A 3D scanner stands on an aluminium box that hangs between two parallel steel booms. Please design the piece that connects the box to a boom. The same piece should serve both sides, so two a year.

Take the booms' front ends and their top faces as datum. Each boom is a 30 square tube. The box fills the gap between them, so its side faces are flush with the booms' inner sides, and it rises 110 above their tops. It has three M6 threads in each side, 19 above the boom's top, at 20, 60 and 100 from the front. Each boom has two upright M6 screws on its centre line, at 20 and 100, with nuts on top.

Box and scanner weigh 7 kg. Reckon with three times that when the carrier jolts. The scanner must not shift.

Two faces at right angles have to be joined, and a standard extruded angle, 30 × 30 × 4, already has that form. It is sawn to 120 and drilled. Aluminium suits the box and keeps weight off the boom's tip.

The flat leg covers the boom's full width of 30, with two 6.6 holes at 15. The upright leg has three countersunk holes at a height of 19. Flush heads matter here, because a cap head would stand in the way of a socket on the nut below. The countersinks are 3.4 deep in the 4 mm leg.

The holes lie evenly about the middle of the length, so one piece fits left and right.

Each angle takes about 105 N at a lever of 15, or 1.6 Nm. Over 120 × 4² / 6 = 320 mm³ that is 5 MPa.

The model, in FreeCAD:

```python
"""Pedestal angle; the pedestal is the box. x points outward across the right boom, y up from its top face, z back from its front end."""

import FreeCAD as App
import Part
from FreeCAD import Vector

X, Y, Z = Vector(1, 0, 0), Vector(0, 1, 0), Vector(0, 0, 1)
CLEAR = {3: 3.4, 4: 4.5, 5: 5.5, 6: 6.6, 8: 9, 10: 11, 12: 13.5}  # clearance holes, ISO 273
SINK = 2.24  # countersink over thread size, ISO 10642


def grid(xs, ys):
    return [(x, y) for x in xs for y in ys]


TOWER_Y = 60
PEDESTAL = (90, 140, 8, 120)
PEDESTAL_BOLTS = (20, 100)
ANGLE, ANGLE_T, ANGLE_BOLTS = 30, 4, grid([19], (20, 60, 100))  # the pedestal hangs between the booms by two angles


def rods(d, starts, way, length):
    return [Part.makeCylinder(d / 2, length, Vector(*p), way) for p in starts]


def drill(shape, d, starts, way, depth):
    return shape.cut(rods(d, starts, way, depth))


def countersink(shape, m, starts, way, depth):
    shape = drill(shape, CLEAR[m], starts, way, depth)
    r, sink_r = CLEAR[m] / 2, SINK * m / 2
    return shape.cut([Part.makeCone(sink_r, r, sink_r - r, Vector(*p), way) for p in starts])


def outline(corners):
    """A polygon in the XY plane."""
    points = [Vector(x, y, 0) for x, y in corners]
    return Part.Face(Part.makePolygon(points + points[:1]))


angle = outline([(0, 0), (ANGLE, 0), (ANGLE, ANGLE_T), (ANGLE_T, ANGLE_T), (ANGLE_T, ANGLE), (0, ANGLE)])
angle = angle.extrude(Z * PEDESTAL[3])
angle = countersink(angle, 6, [(ANGLE_T, y, z) for y, z in ANGLE_BOLTS], X * -1, ANGLE_T)
angle = drill(angle, CLEAR[6], [(TOWER_Y - PEDESTAL[0] / 2, 0, z) for z in PEDESTAL_BOLTS], Y, ANGLE_T)

result = angle
Part.show(result)
```
